- Carries torque from the last gear to the track sprocket of a small robot: 4 mN m rated, 16 mN m at stall, 308 rpm.
- Distances are outward from the vehicle's mid-plane, where an equal shaft for the other side begins.
- Frame slot, 1.28 mm wide: 0 to 1.2 mm.
- Output gear, bore 1.18 mm: 1.3 to 2.8 mm.
- Another gear's teeth come within 1.12 mm of the axis from 3.2 to 4.2 mm.
- Bush, bore 1.58 mm: 6.65 to 12.4 mm.
- Sprocket, blind bore 1.18 mm: 13.0 to 18.15 mm.
- The bush goes on before the sprocket, from the sprocket's end.
- A finger may push the sprocket up with 15 N at 16.35 mm.
- The shaft must not pull out sideways. 6,000 a year.

Every step on this shaft is a stop or a bearing. The gear seat is 1.2 mm in diameter and ends at a 1.9 mm shoulder, which sets the gear's place and passes the neighbouring teeth by 0.17 mm. A 2.6 mm collar stands 0.1 mm inside the bush and keeps the shaft from pulling out.

The journal is 1.5 mm, larger than the 1.2 mm sprocket seat, because the seat's knurl stands 0.2 mm over its diameter and has to pass through the bush. The inner end starts at 0.25 mm, so the two shafts are 0.5 mm apart, and still 0.3 mm when each has slid 0.1 mm inward, where its gear meets the frame.

Cold heading makes it in two blows, one extruding the ends and one upsetting the collar. The seats are then knurled, only where the gear and the sprocket sit: from 1.3 to 2.8 mm and from 13.0 mm outward. The inner end stays plain, since a knurl of 1.4 mm would not enter the frame's 1.28 mm slot.

The worst section is the 1.2 mm neck just outside the bush: 15 x 3.85 = 58 N mm over 0.170 mm³ gives 340 MPa. That calls for hardened bolt steel.

The model, in FreeCAD:

```python
"""Output shaft, along z. Its inner end is at z = 0, which is 0.25 mm from the vehicle's mid-plane."""

import FreeCAD as App
import Part
from FreeCAD import Vector

LEAD_IN = 0.3
END_FLOAT = 0.1
OUTPUT_X = 2.8
SHAFT_D, SHAFT_X, SHOULDER_D, COLLAR_D, COLLAR_L, JOURNAL_D = 1.2, (0.25, 18.15), 1.9, 2.6, 0.7, 1.5
BUSH_X = (6.65, 12.4)
COLLAR_X = BUSH_X[0] - END_FLOAT


def turned(points):
    """An outline of (r, z) points, revolved about z."""
    outline = Part.makePolygon([Vector(r, 0, z) for r, z in points + points[:1]])
    return Part.Face(outline).revolve(Vector(0, 0, 0), Vector(0, 0, 1), 360)


def shaft_profile():
    """From the middle outward: plain end in the frame's slot, gear seat, the shoulder that stops the gear, thrust collar, journal, sprocket seat. The knurls are drawn smooth; the sprocket's passes the bush."""
    r, shoulder, collar, journal = (d / 2 for d in (SHAFT_D, SHOULDER_D, COLLAR_D, JOURNAL_D))
    start, end = SHAFT_X
    steps = [(0, start), (r - 0.1, start), (r, start + 0.2), (r, OUTPUT_X), (shoulder, OUTPUT_X), (shoulder, COLLAR_X - COLLAR_L),
             (collar - 0.1, COLLAR_X - COLLAR_L), (collar, COLLAR_X - COLLAR_L + 0.1), (collar, COLLAR_X - 0.1), (collar - 0.1, COLLAR_X), (journal, COLLAR_X),
             (journal, BUSH_X[1] - 0.2), (r, BUSH_X[1] + 0.1), (r, end - LEAD_IN), (r - 0.15, end), (0, end)]
    return [(radius, x - start) for radius, x in steps]


result = turned(shaft_profile())
Part.show(result)
```
